Two wide track belts on a rescue robot leave a 36 mm slot between them; this part closes it all round against stones, flush with the belts. From a datum midway between the axles (x across, y forward, z up), two chassis plates, 4.76 mm thick, have inner faces at x ±10 and round ends of 72 mm radius about axles at y ±200. The belts' faces run at 81 mm radius, and both plates have fixing holes at y ±250, z ±38. Their top and bottom edges are notched from y −66.4 to −28.4, to make room for a motor.

Through the top pass posts 20 mm wide at y −140 and 100 (16 mm long) and −8 (20 mm long), a motor 30 mm across at y −47.4 that slides 2 mm each way, and leads at y 35 (20 mm bundle), 62 and 128 (3 mm) and −96 (17 mm). From behind, two M4 cap screws with 7 mm heads must go in at x ±6, z 0, and a key must reach them. Two are made a year.

A closed loop with this many openings would need a costly mould, so for two a year I print it in PA12 powder. At 562 mm long it needs a long powder bed.

The skin is 3 mm thick and 34 mm wide, which leaves 1 mm to each belt. A rib 6 mm wide stiffens it from inside. Eight feet end 0.2 mm above the plates' edges, so a stone's push there goes into the plates after a small give. Between feet the skin can bend in by up to 6 mm before it lies on the plates itself. Over the notches in their bottom edges no plate stops it, and only the feet on both sides hold it, 48 mm apart. Four lugs fill the 20 mm between the plates and take tapping screws in 2.8 mm holes.

The motor's opening, 36.6 by 34.6 mm, cuts the top run right across. Feet at y −76 and −24 therefore stand close to both cut ends. The smallest lead holes are 8 mm, wider than the rib, so no sliver of it stays behind. Two 7.5 mm holes at the rear let the screws' 7 mm heads and the key in.

The model, in build123d:

```python
"""Centre strip. The origin is the brief's datum, but here x runs forward, y up and z across; OUT, AHEAD and UP are this program's x, y and z."""

from functools import cache
from math import atan2, degrees, hypot
from build123d import *

PLATE = 4.76
SLAB = 7.94


def grid(us, vs):
    return [(u, v) for u in us for v in vs]


WHEELBASE = 400
FRONT, REAR = WHEELBASE / 2, -WHEELBASE / 2
BELT_R = 81
INNER_X, INNER_R = 10, 72
BAY_X = INNER_X + PLATE
DRAW_X = INNER_X - SLAB / 2
DRAW_HOLE = 7.5
POST_Y = (-140, 100)
POST_W = 16
TURRET_POST_Y = -8
TURRET_POST_W = 20
STRIP_W, STRIP_T, STRIP_FEET = 34, 3, (-76, -24, 76, 160)
STRIP_SCREWS = grid((REAR - 50, FRONT + 50), (-38, 38))
TURRET_Y = 35
TURRET_CENTRES = 82.4
TURRET_MOTOR_Y = TURRET_Y - TURRET_CENTRES
TURRET_MOTOR_HOLE = 36
BASE_CABLE_HOLES = [((-20, TURRET_Y + 22), 8), ((0, 128), 12), ((0, -96), 24)]
STRIP_HOLES = [(TURRET_Y, 22), (TURRET_Y + 27, 8), (BASE_CABLE_HOLES[1][0][1], 8), (BASE_CABLE_HOLES[2][0][1], 20)]  # for the leads; each is wider than the strip's rib
OUT = (1, 0, 0)
IN = (-1, 0, 0)
AHEAD = (0, 1, 0)
UP = (0, 0, 1)
HANGING = (Align.CENTER, Align.CENTER, Align.MAX)


def facing(way, x=0.0, y=0.0, z=0.0):
    """A place whose z axis points that way."""
    return Plane((x, y, z), x_dir=AHEAD if way[0] else OUT, z_dir=way).location


def on(way, level, spots):
    """Places that point that way on a face at that level; spots give the other two coordinates."""
    axis = [abs(w) for w in way].index(1)
    return [facing(way, *spot[:axis], level, *spot[axis:]) for spot in spots]


def bore(places, d, depth):
    with Locations(*places):
        Cylinder(d / 2, depth, align=HANGING, mode=Mode.SUBTRACT)


def stadium(y0, y1, r):
    with BuildSketch() as shape:
        with Locations(((y0 + y1) / 2, 0)):
            SlotCenterToCenter(abs(y1 - y0), 2 * r)
    return shape.sketch


@cache
def make_centre_strip():
    inside = BELT_R - STRIP_T
    with BuildPart() as part:
        with BuildSketch():
            add(stadium(REAR, FRONT, BELT_R))
            add(stadium(REAR, FRONT, inside), mode=Mode.SUBTRACT)
        extrude(amount=STRIP_W / 2, both=True)
        with BuildSketch():
            add(stadium(REAR, FRONT, inside + 1))
            add(stadium(REAR, FRONT, inside - 3), mode=Mode.SUBTRACT)
        extrude(amount=3, both=True)
        with BuildSketch():
            for y, z in STRIP_SCREWS:
                axle = FRONT if y > 0 else REAR
                with Locations(Pos(axle, 0) * Rot(0, 0, degrees(atan2(z, y - axle)))):
                    with Locations((hypot(y - axle, z) + 6, 0)):
                        SlotCenterToCenter(12, 10)
        extrude(amount=INNER_X, both=True)
        # Feet on the inner plates, and ways through the top run for the posts, the turret motor and the leads
        with Locations(*grid(STRIP_FEET, (-inside, inside))):
            Box(4, 2 * (inside - INNER_R - 0.2), 2 * BAY_X)
        with BuildSketch():
            add(stadium(REAR, FRONT, BELT_R))
        extrude(amount=STRIP_W, both=True, mode=Mode.INTERSECT)
        for y, length, width in (*[(y, POST_W, 2 * INNER_X) for y in POST_Y], (TURRET_POST_Y, TURRET_POST_W, 2 * INNER_X), (TURRET_MOTOR_Y, TURRET_MOTOR_HOLE, STRIP_W)):
            with Locations((y, inside, 0)):
                Box(length + 0.6, 16, width + 0.6, mode=Mode.SUBTRACT)
        for y, d in STRIP_HOLES:
            bore(on(AHEAD, BELT_R, [(y, 0)]), d, 8)
        bore(on(UP, INNER_X, STRIP_SCREWS), 2.8, 2 * INNER_X)
        bore(on(IN, REAR - BELT_R, grid([0], (-DRAW_X, DRAW_X))), DRAW_HOLE, 8)  # for the key to the draw screws
    return part.part


result = make_centre_strip()
```
